Foundation of a three-screw shelf lift inside a mobile robot.
- Datum: lift axis at floor level, x rearward, z up.
- Chassis pads: z = 48, M10 at (±165, ±225); 8 mm dowels at (148, 208) and (-148, -208).
- Screws: radius 120 at 180 and ±45 degrees. Bearing pairs 47 across, 28 high, tops at z = 100; caps with four M5 on a 63 circle. Lock nuts 32 across hang below.
- Guide columns: 30 mm, foot at z = 70, at (165, 175) and (-165, -175), each with an M10 from below. The descending platform must stop at z = 110 there.
- Below: pulleys up to z = 58; idler stud M10 at (-185, -69), seat z = 61.
- Camera boot, 80 across, through the middle. Brackets: M5 at (±20, ±72), z = 100, and (-197, ±11), z = 78.
- Beside: wheel motors, 80 across round x = 0, z = 100, reach in to y = ±94 and rock 6 up and 5 down. With the platform down, the turn motor begins at x = 201, as far as y = -181.
- Loads: 14 kN down on the front screw, 2 kN up on the others.
- 2,000 a year.

The front screw sets the strength. Its 14 kN lies midway between feet 450 mm apart. At the neck beside the housing each half sees 7 kN × 125 mm = 875 N m. A 12 mm plate about 90 wide with a 22 mm rib, 34 high in all, reaches about 160 MPa at the rib's crown. A356 would be close to yielding, so I sand cast ductile iron.

The plate's underside is at z = 64, clear of the pulleys, and four legs reach down to the pads. Ribs run from each bearing housing toward the feet. The bearings drop in from above onto an 8 mm ledge, with a 40 mm hole for the lock nut.

Column bosses end at z = 110 and serve as the lower stops. One dowel fits a round hole. The other fits a slot that points at the first, so the spacing's tolerance can't jam them. The bearing and column seats are bored in one set-up, which keeps screws and columns parallel.

The part in CadQuery (millimetres):

```python
"""Lift base."""

import math
import cadquery as cq

PAD_TOP = 48
FIT, LEAD_IN = 0.04, 0.6  # play added to the dowel slot's width; chamfer at a bore's mouth
OVERRUN = 2
SCREW_R = 120
SCREW_ANGLES = {"front": 180, "left": -45, "right": 45}
COLUMN_X = 165
COLUMN_Y = 175
COLUMN_D = 30
COLUMN_Z0 = 70
GUIDE_Z0 = 116
BASE_Z0, BASE_Z1, BASE_PAD_Z, FOOT_Y, HOUSING_TOP, BEARING_D, BEARING_W, CAP_PCD = 64, 76, 78, 225, 100, 47, 14, 63
DOWEL_D, DOWEL_SLOT_L, DOWEL_SLOT_DEEP, DOWEL_VENT_D = 8, 10, 14, 6.6  # one dowel stands in a reamed hole of the base; the other clocks it, in a slot that points at the first
COLUMN_BOSS_TOP = GUIDE_Z0 - 4 - OVERRUN
IDLER_AT = (-185, -69)
IDLER_SEAT_Z = 61
FLAG_X = -160
FLAG_D = 10
SWITCH_FACE_X = FLAG_X - FLAG_D / 2 - 2
SWITCH_X = SWITCH_FACE_X - 12


def polar(r, angle):
    return (r * math.cos(math.radians(angle)), r * math.sin(math.radians(angle)))


def corners(x, y):
    return [(x, y), (-x, y), (-x, -y), (x, -y)]


def circle_of(r, count, start=0, about=(0, 0)):
    return [(about[0] + p[0], about[1] + p[1]) for p in (polar(r, start + 360 * k / count) for k in range(count))]


def rounded(points):
    """A sketch through (x, y) corners; a third number rounds that corner."""
    sketch = cq.Sketch().polygon([p[:2] for p in points + points[:1]])
    for x, y, radius in points:
        sketch = sketch.reset().vertices(cq.selectors.NearestToPointSelector((x, y, 0))).fillet(radius)
    return sketch.reset()


def rods(places, d, z0, z1):
    """Cylinders at these places, for holes."""
    return cq.Workplane("XY", origin=(0, 0, z0)).pushPoints(places).circle(d / 2).extrude(z1 - z0)


def cones(places, d, z0, z1, draft=2):
    """Drafted bosses that stand on z0 and are d across at z1."""
    height = abs(z1 - z0)
    foot = d / 2 + height * math.tan(math.radians(draft))
    way = cq.Vector(0, 0, math.copysign(1, z1 - z0))
    return cq.Workplane("XY").newObject(
        [cq.Solid.makeCone(foot, d / 2, height, cq.Vector(x, y, z0), way) for x, y in places]
    )


def seats(places, d, mouth, floor):
    """Bores that fit something, with a lead-in chamfer at the mouth."""
    bore = (
        cq.Workplane("XZ")
        .polyline([
            (0, mouth + 1),
            (d / 2 + LEAD_IN, mouth + 1),
            (d / 2 + LEAD_IN, mouth),
            (d / 2, mouth - LEAD_IN),
            (d / 2, floor),
            (0, floor),
        ])
        .close()
        .revolve(360, (0, 0, 0), (0, 1, 0))
    )
    return cq.Workplane("XY").newObject([bore.val().moved(cq.Location(cq.Vector(x, y, 0))) for x, y in places])


def both_sides(places):
    """Left, then right."""
    return [(x, side * y) for side in (-1, 1) for x, y in places]


COLUMNS = corners(COLUMN_X, COLUMN_Y)[::2]
LIFT_SCREWS = [polar(SCREW_R, a) for a in SCREW_ANGLES.values()]
FOOT_BOLTS, FOOT_DOWELS = corners(COLUMN_X, FOOT_Y), corners(COLUMN_X - 17, FOOT_Y - 17)[::2]


def rib(a, b, width, z0, z1, draft=2):
    """A round-ended drafted bar from a to b, this wide at z0."""
    dx, dy = b[0] - a[0], b[1] - a[1]
    return (
        cq.Workplane("XY", origin=(0, 0, z0))
        .center((a[0] + b[0]) / 2, (a[1] + b[1]) / 2)
        .slot2D(math.hypot(dx, dy) + width, width, math.degrees(math.atan2(dy, dx)))
        .extrude(z1 - z0, taper=draft)
    )


CAP_BOLTS = [p for at in LIFT_SCREWS for p in circle_of(CAP_PCD / 2, 4, 45, at)]
CAMERA_FEET, SWITCH_FEET = corners(20, 72), [(SWITCH_X - 18, side * 11) for side in (-1, 1)]
BASE_TOOLING_HOLES = both_sides([(-114, 102), (152, 70)])
BASE_BOSSES = [(COLUMNS, 54, COLUMN_BOSS_TOP), (LIFT_SCREWS, 78, HOUSING_TOP), (FOOT_BOLTS, 22, BASE_PAD_Z), (CAMERA_FEET, 18, HOUSING_TOP), (SWITCH_FEET, 18, BASE_PAD_Z)]
IDLER_BOSS_D = 26


def lift_base_casting():
    x, y = LIFT_SCREWS[2]
    foot = [(COLUMN_X - 33, COLUMN_Y, 30), (COLUMN_X - 33, FOOT_Y + 24, 30), (COLUMN_X + 33, FOOT_Y + 24, 30), (COLUMN_X + 33, COLUMN_Y - 20, 30)]
    rear = [(x - 42, 88, 4), (x - 42, y + 42, 34), (x + 10, y + 42, 10), *foot, (166, 60, 30), (112, 30, 20)]
    front = [(-88, 88, 20), *((-p[0], *p[1:]) for p in foot)]
    nose = [(-172, 60, 15), (SWITCH_X - 34, 26, 10), (SWITCH_X - 34, IDLER_AT[1] - 10, 15), (-184, -100, 15)]
    outline = rounded(rear[::-1] + front + nose + [(p[0], -p[1], p[2]) for p in front[::-1] + rear])
    base = cq.Workplane("XY", origin=(0, 0, BASE_Z0)).placeSketch(outline).extrude(BASE_Z1 - BASE_Z0, taper=2)
    for places, d, top in BASE_BOSSES:
        base = base.union(cones(places, d, BASE_Z1 - 1, top))
    base = base.union(cones([IDLER_AT], IDLER_BOSS_D, BASE_Z0, IDLER_SEAT_Z))
    # Ribs from each bearing housing to its feet, and round the camera from housing to housing
    base = base.union(rib((x, 24 - y), (x, y - 24), 22, BASE_Z1 - 1, HOUSING_TOP - 2))
    for side in (-1, 1):
        for a, b in (((-SCREW_R - 7, 24), (-COLUMN_X, COLUMN_Y)), ((x + 16, y + 18), (COLUMN_X, COLUMN_Y)), ((x - 24, CAMERA_FEET[0][1]), (-SCREW_R - 17, CAMERA_FEET[0][1]))):
            base = base.union(rib((a[0], side * a[1]), (b[0], side * b[1]), 22, BASE_Z1 - 1, HOUSING_TOP - 2))
    for sx, sy in corners(1, 1):
        base = base.union(rib((sx * COLUMN_X, sy * COLUMN_Y), (sx * COLUMN_X, sy * (FOOT_Y - 10)), 60, BASE_Z0, PAD_TOP))
    return base.cut(cones([(0, 0)], 96, BASE_Z1 + 1, BASE_Z0 - 1))


def dowel_slot():
    return (
        cq.Workplane("XY", origin=(0, 0, PAD_TOP - 1))
        .center(*FOOT_DOWELS[1])
        .slot2D(DOWEL_SLOT_L, DOWEL_D + FIT, math.degrees(math.atan2(FOOT_DOWELS[0][1], FOOT_DOWELS[0][0])))
        .extrude(DOWEL_SLOT_DEEP + 1)
    )


result = (
    lift_base_casting()
    .cut(seats(COLUMNS, COLUMN_D, COLUMN_BOSS_TOP, COLUMN_Z0))
    .cut(rods(COLUMNS, 11, 30, COLUMN_Z0 + 1))
    .cut(rods(COLUMNS, 20, 30, COLUMN_Z0 - 11))
    .cut(seats(LIFT_SCREWS, BEARING_D, HOUSING_TOP, HOUSING_TOP - 2 * BEARING_W))  # two 7204 bearings
    .cut(rods(LIFT_SCREWS, 40, 50, 80))
    .cut(rods(FOOT_BOLTS, 11, 30, 90))
    .cut(rods(CAP_BOLTS + CAMERA_FEET, 5, HOUSING_TOP - 12, 110))
    .cut(rods(SWITCH_FEET, 5, 60, 90))
    .cut(rods(FOOT_DOWELS[:1], DOWEL_D, 30, 90))
    .cut(rods(FOOT_DOWELS[1:], DOWEL_VENT_D, 30, 90))
    .cut(dowel_slot())
    .cut(rods(BASE_TOOLING_HOLES, 6.6, 60, 90))
    .cut(rods([IDLER_AT], 10, 50, 90))
)
```
